The stand of a laboratory glovebox needs a level member at the front and another at the rear, each joining two legs of mild steel tube whose facing sides are 1120 mm apart and 60 mm deep, and whose tops lie 970 mm above the floor. The chamber's flat floor rests on legs and members at that same height; chamber, locks and goods weigh about 275 kg, and half of that can bear on one member, 1.4 kN spread along it. The rear one also takes three stick-on cable mounts, 20 mm square, centred 20 mm below the top of its outer face; the room is dry, at 15 to 30 °C, and 600 members are needed a year.

A load of 1.4 kN spread over 1120 mm gives at most 1400 x 1120 / 8 = 196,000 N mm at mid-span. I use S235 tube, 60 x 40 x 3, sawn square and welded between the legs, which are of the same steel. The welds on top are ground flush, because the chamber's floor rests there.

The tube lies flat: its 60 mm width matches the depth of the legs, so the faces are flush, and its 40 mm sides leave a flat for the cable mounts.

Both ends are closed by the welds, so a 4 mm hole in the middle of the underside lets the hot air out. That is also where the tension is highest. The section there has about 6700 mm³, which gives 29 MPa, and perhaps three times as much at the edge of the hole. S235 yields at 235 MPa. The rail is powder coated with the welded stand.

The part in FreeCAD (millimetres):

```python
"""Long rail, drawn along z with the origin in its middle; y points up in the stand, so FRONT here is down."""

import FreeCAD as App
import Part
from FreeCAD import Vector

WIDTH = 1200
HALF = WIDTH / 2
TUBE_W, TUBE_H, TUBE_WALL = 40, 60, 3
VENT_D = 4
FRONT = Vector(0, -1, 0)
ZERO = Vector(0, 0, 0)


def oblong(w, h, r, z0, z1):
    """A box centred on the z axis, its upright edges rounded."""
    box = Part.makeBox(w, h, z1 - z0, Vector(-w / 2, -h / 2, z0))
    upright = [e for e in box.Edges if abs(e.Length - (z1 - z0)) < 1e-6]
    return box.makeFillet(r, upright)


def box_tube(w, h, wall, z0, z1):
    outer = oblong(w, h, wall + 1, z0, z1)
    inner = oblong(w - 2 * wall, h - 2 * wall, 1, z0, z1)
    return outer.cut(inner)


part = box_tube(TUBE_H, TUBE_W, TUBE_WALL, TUBE_W - HALF, HALF - TUBE_W)
part = part.cut(Part.makeCylinder(VENT_D / 2, TUBE_W, ZERO, FRONT))  # weld vent

result = part
Part.show(result)
```
